- Strengthens an opening in a thin plastic wing skin and gives the servo cover in it a seat and threads.
- Datum: x outboard from the centre line, z forward from the tail plane, heights above the middle plane.
- Skin: 1.15 mm, its outer face 26 to 29 mm high here; opening 84.5 × 58.5 mm, centred at x 460, z 334.5.
- Ribs on both sides: faces at x 413 and x 509.
- Cover: 84 × 58 mm, 2.5 mm thick, to lie flush. Four M3 screws on a 74 × 49 mm grid, with 8 mm pads that end 2.8 mm under the surface.
- The servo hangs from the cover: case at z 314.4 to 354.8, outboard to x 498.6. Its lugs and ears must pass too.
- The servo's arm swings at x 452 to 456 above the middle plane. Loose cables run just below it and must not reach it.
- Load: 210 N along z from the pushrod. Flooded in use. 25 a year.

The 1.15 mm skin can't hold threads, so a frame bonded under it takes the cover's load. It fills the bay between the ribs, 95.8 mm wide and 74 mm long, and is glued to both of them as well. Round the opening some 2,100 mm² lies against the skin, so 210 N shears that glue by only 0.1 MPa.

A recess 2.7 mm under the outer surface takes the 2.5 mm cover, over a ledge 2.5 mm thick. The cover's pads stand in four pockets 2.8 mm under the surface, which hold it flush with 0.2 mm free beneath it. Four bosses of 9 mm hold M3 inserts. The middle is open over 58 × 58 mm for the servo and its lugs, with a further cut-out outboard for the case.

Under the arm I add a guard: a floor and an inboard wall, each 1.5 mm thick. The floor lies at the middle plane and keeps the cables out of the swing.

Ledge, bosses and guard follow a curved skin, so I sinter them as one PA12 piece.

The model, in build123d:

```python
"""Right servo frame. x and z run as in the brief; y points down, so the upper skin lies at -y."""

import functools
import math
from bisect import bisect
from build123d import *

EDGE = [(0, 809, 6), (66, 809, 6), (76, 808, 5), (85, 803, 3.8), (93, 794, 2.8), (98, 779, 2.3), (101, 750, 2.1), (111, 704, 1.9), (132, 659, 1.8),
        (175, 607, 1.8), (230, 570, 1.9), (285, 550, 2), (399, 512, 2), (655, 426, 2), (912, 339, 2)]  # x, leading edge z, fullness of the nose
CREST = [(0, 450, 72), (60, 450, 72), (90, 447, 68), (140, 437, 55), (200, 420, 43), (280, 395, 35), (453, 355, 28), (700, 300, 22.5), (912, 255, 18.5)]  # x, crest z, half thickness
TAIL_Z, TAIL_H = 48, 1.6  # trailing edge, left open as a drain
COVE_Z, COVE_H = 183, 15  # edge of the elevon bays
WEDGE_Z = 210  # behind it the section is a plain wedge
NOSE_STATIONS = (0, 24, 46, 60, 69, 77, 84, 89, 93, 96, 98, 99.5, 101, 104, 108, 113, 120, 129, 140, 153, 168, 186, 206, 228, 252, 278, 306, 338, 370, 402)
WING_STATIONS = (438, 478, 522, 574, 635, 700, 760, 805, 835, 854, 867)
CHORD_STEPS = (0, 0.04, 0.09, 0.16, 0.25, 0.36, 0.5, 0.66, 0.83, 1, 1.15, 1.35, 1.55, 1.75, 1.9, 2, 2.15, 2.4, 2.7, 3)  # 0 leading edge, 1 crest, 2 wedge, 3 trailing edge
SKIN = 1.15
BOND = 0.2
UNDER = SKIN + BOND  # depth of all that is bonded under a skin
SEAM = 0.25
CORNER = 3  # in routed openings
SHELL = 1.5  # wall of sintered shells
FAR = 200  # through cuts
RIB_T = 2
RIB_TAIL_Z = 188
SPAR_BAY = (214, 242)
RIBS = {  # x, tail z, nose z, windows from z to z
    "Root rib": (84, 66, 716, [(130, 186), SPAR_BAY, (283, 372), (402, 440), (460, 534), (552, 688)]),
    "Bay rib": (290, RIB_TAIL_Z, 534, [SPAR_BAY, (316, 358), (394, 434), (470, 518)]),
    "Duct rib": (412, RIB_TAIL_Z, 494, [SPAR_BAY, (316, 345), (353, 385), (440, 476)]),
    "Servo rib": (510, RIB_TAIL_Z, 462, [SPAR_BAY, (298, 345), (353, 426)]),
    "Outer rib": (665, RIB_TAIL_Z, 411, [SPAR_BAY, (298, 330), (338, 388)]),
    "Tip rib": (821, 66, 360, [SPAR_BAY, (298, 336)]),
}
ROOT_X, BAY_X, DUCT_RIB_X, SERVO_RIB_X = (RIBS[name][0] for name in ("Root rib", "Bay rib", "Duct rib", "Servo rib"))
RIB_SIDE = RIB_T / 2 + BOND / 2  # from a rib's middle to what is bonded on it
PAD_DEPTH = 2.8
BOSS_DEPTH = 9.8
FRAME_T = 2.5
LEDGE = 8
BOOM_X = 453
FIN_X = 912
FIN_T = 4
SKIN_X = FIN_X - FIN_T - BOND / 2
FIN_APEX_Z = 280
BLEND_X, BLEND_H = 862, 24  # the skins flare into the fins, most at the trailing edge
LINK_X = 449
BALL_W = 6
SERVO_Z = 324.5
ARM_PLATE = 4
SERVO_CASE, SERVO_UP, SERVO_DOWN, SERVO_AXIS = (40.4, 20), 10, 26.7, 10.1  # standard servo
SERVO_COLLAR = 1.6
SERVO_SPLINE = (5.9, 3.8)
SERVO_X = LINK_X + BALL_W / 2 + ARM_PLATE + SERVO_SPLINE[1] + 0.5 + SERVO_COLLAR + SERVO_UP  # the ears' seat
COVER_X, COVER_Z, COVER_SIZE, COVER_SCREWS = 460, 334.5, (84, 58), (74, 49)
COVER_T = 2.5
COVER_SLOT_W = 10
COVER_PAD_D = 8
SIDES = (-1, 1)
CUT, KEEP = Mode.SUBTRACT, Mode.INTERSECT


def smooth(rows, at):
    """The rows' values at that place, on curves that pass through them and never overshoot."""
    k = min(max(bisect([r[0] for r in rows], at) - 1, 0), len(rows) - 2)

    def slope(i, c):
        p, q = ((rows[j + 1][c] - rows[j][c]) / (rows[j + 1][0] - rows[j][0]) for j in (max(i - 1, 0), min(i, len(rows) - 2)))
        return 2 * p * q / (p + q) if p * q > 0 else 0

    h = rows[k + 1][0] - rows[k][0]
    return [ease((at - rows[k][0]) / h, rows[k][c], h * slope(k, c), rows[k + 1][c], h * slope(k + 1, c)) for c in range(1, len(rows[0]))]


def ease(t, a, rise_a, b, rise_b):
    return (1 + 2 * t) * (1 - t) ** 2 * a + t * (1 - t) ** 2 * rise_a + t * t * (3 - 2 * t) * b + t * t * (t - 1) * rise_b


@functools.cache
def station(x):
    return (*smooth(EDGE, abs(x)), *smooth(CREST, abs(x)))


def height(x, z):
    """Half the wing's thickness, with the blend into the fin."""
    return airfoil(x, z) + BLEND_H * (max(abs(x) - BLEND_X, 0) / (SKIN_X - BLEND_X)) ** 3.5 * (max(FIN_APEX_Z - z, 0) / (FIN_APEX_Z - TAIL_Z)) ** 1.4


def airfoil(x, z):
    """An elliptic nose, a smooth run from the crest, and the wedge."""
    edge, full, crest, half = station(x)
    wedge = (COVE_H - TAIL_H) / (COVE_Z - TAIL_Z)
    if z >= crest:
        return half * math.sqrt(max(1 - ((z - crest) / (edge - crest)) ** full, 0))
    if z <= WEDGE_Z:
        return TAIL_H + wedge * (z - TAIL_Z)
    return ease((z - WEDGE_Z) / (crest - WEDGE_Z), airfoil(x, WEDGE_Z), (crest - WEDGE_Z) * wedge, half, 0)


def normal(x, z):
    return Vector(height(x - 0.5, z) - height(x + 0.5, z), -1, height(x, z - 0.5) - height(x, z + 0.5)).normalized()


def spot(x, u):
    edge, _, crest, _ = station(x)
    z = crest + (edge - crest) * math.cos(u * math.pi / 2) if u <= 1 else crest - (crest - WEDGE_Z) * (u - 1) if u <= 2 else WEDGE_Z - (WEDGE_Z - TAIL_Z) * (u - 2)
    return Vector(x, -math.copysign(height(x, z), u), z)


def chord(x, depth, flat, reach=3):
    """The upper surface at one station, sunk by depth; flat keeps the points in the station's plane."""
    points = []
    for u in (u for u in CHORD_STEPS if u <= reach):
        at = x
        for _ in range(5 if flat else 1):
            p = spot(at, u) + (spot(at + 0.01, u) - spot(at - 0.01, u)).cross(spot(at, u + 1e-4) - spot(at, u - 1e-4)).normalized() * depth
            at += x - p.X
        points.append(Vector(x if flat else p.X, p.Y, p.Z))
    return points


def curve(points):
    return Edge.make_spline(points, parameters=list(CHORD_STEPS[:len(points)]))


def closed(points):
    """A whole section from its upper half."""
    below = [Vector(p.X, -p.Y, p.Z) for p in points]
    steps = CHORD_STEPS[:len(points)]
    return Wire([Edge.make_spline(below[:0:-1] + points, parameters=[-u for u in steps[:0:-1]] + list(steps)), Edge.make_line(points[-1], below[-1])])


MID_WING = (*NOSE_STATIONS[-6:], *WING_STATIONS[:4])


@functools.cache
def layer(top, bottom, stations):
    """A shell that follows the upper surface between two depths."""
    wires = []
    for x in stations:
        a, b = (chord(x, depth, x in (stations[0], stations[-1])) for depth in (top, bottom))
        wires.append(Wire([curve(a), Edge.make_line(a[-1], b[-1]), curve(b), Edge.make_line(b[0], a[0])]))
    return Solid.make_loft(wires)


@functools.cache
def core(depth, stations, reach=2.4):
    """All of the wing that lies deeper than depth."""
    return Solid.make_loft([closed(chord(x, depth, x in (stations[0], stations[-1]), reach)) for x in stations])


def aim(at, way, across=None):
    return Plane(origin=at, z_dir=way, x_dir=across).location


def lift(place, by):
    return place * Pos(0, 0, by)


def seat(x, z, depth=0.0):
    """A place on the upper surface, or under it, with its z pointing out."""
    return lift(aim((x, -height(x, z), z), normal(x, z)), -depth)


def grid(size, centre=(0, 0)):
    return [(centre[0] + a * size[0] / 2, centre[1] + b * size[1] / 2) for a in SIDES for b in SIDES]


def block(xs, ys, zs, mode=Mode.ADD):
    with Locations(tuple(sum(v) / 2 for v in (xs, ys, zs))):
        Box(*(abs(v[1] - v[0]) for v in (xs, ys, zs)), mode=mode)


def pegs(places, d, start, end, mode=Mode.ADD):
    """A cylinder along the z of each place."""
    with Locations(*[lift(p, (start + end) / 2) for p in places]):
        Cylinder(d / 2, abs(end - start), mode=mode)


def holes(places, d, start, end):
    pegs(places, d, start, end, CUT)


def insert_holes(places, thread, depth):
    holes(places, thread + 1, -depth, 0.5)


def through(sketch, mode=CUT):
    """A plan (x, z) sketch, taken through the wing."""
    extrude(Plane.XZ * sketch, amount=FAR, both=True, mode=mode)


def span(half):
    return -half, half


def cover_screws(side, depth=0.0):
    return [seat(side * x, z, depth) for x, z in grid(COVER_SCREWS, (COVER_X, COVER_Z))]


CASE_Z = (SERVO_Z - SERVO_AXIS - 0.3, SERVO_Z - SERVO_AXIS + SERVO_CASE[0] + 0.3)
COVER_SPAN = (COVER_Z - COVER_SIZE[1] / 2, COVER_Z + COVER_SIZE[1] / 2)


@functools.cache
def make_right_servo_frame():
    """A ledge for the cover, bonded under the upper skin"""
    window = COVER_X - COVER_SCREWS[0] / 2 + COVER_PAD_D
    with BuildSketch() as plan:
        with Locations(((DUCT_RIB_X + SERVO_RIB_X) / 2, COVER_Z)):
            RectangleRounded(SERVO_RIB_X - DUCT_RIB_X - 2 * RIB_SIDE, COVER_SIZE[1] + 2 * LEDGE, CORNER)
        with Locations((COVER_X, COVER_Z)):
            Rectangle(2 * (COVER_X - window), COVER_SIZE[1], mode=CUT)
    with BuildSketch() as recess:
        with Locations((COVER_X, COVER_Z)):
            RectangleRounded(*(v + 2 * SEAM for v in COVER_SIZE), CORNER)
    with BuildPart() as ledge:
        add(layer(UNDER, COVER_T + BOND + FRAME_T, MID_WING))
        through(plan.sketch, KEEP)
        pegs(cover_screws(1), COVER_PAD_D + 1, -BOSS_DEPTH + 1, -PAD_DEPTH - 0.2)
        holes(cover_screws(1), COVER_PAD_D + 0.5, -PAD_DEPTH, 1)
        block((COVER_X, SERVO_X + SERVO_DOWN + 1), span(FAR), CASE_Z, CUT)
        with BuildPart():  # a guard under the arm's slot
            add(core(COVER_T + FRAME_T / 2, MID_WING))
            block((window - SHELL, BOOM_X + COVER_SLOT_W), (-FAR, SHELL), CASE_Z, KEEP)
            block((window, SERVO_X), (-FAR, 0), COVER_SPAN, CUT)
        with BuildPart(mode=CUT):
            add(layer(0, COVER_T + BOND, MID_WING))
            through(recess.sketch, KEEP)
        insert_holes(cover_screws(1, PAD_DEPTH), 3, BOSS_DEPTH)
    return ledge.part


result = make_right_servo_frame()
```
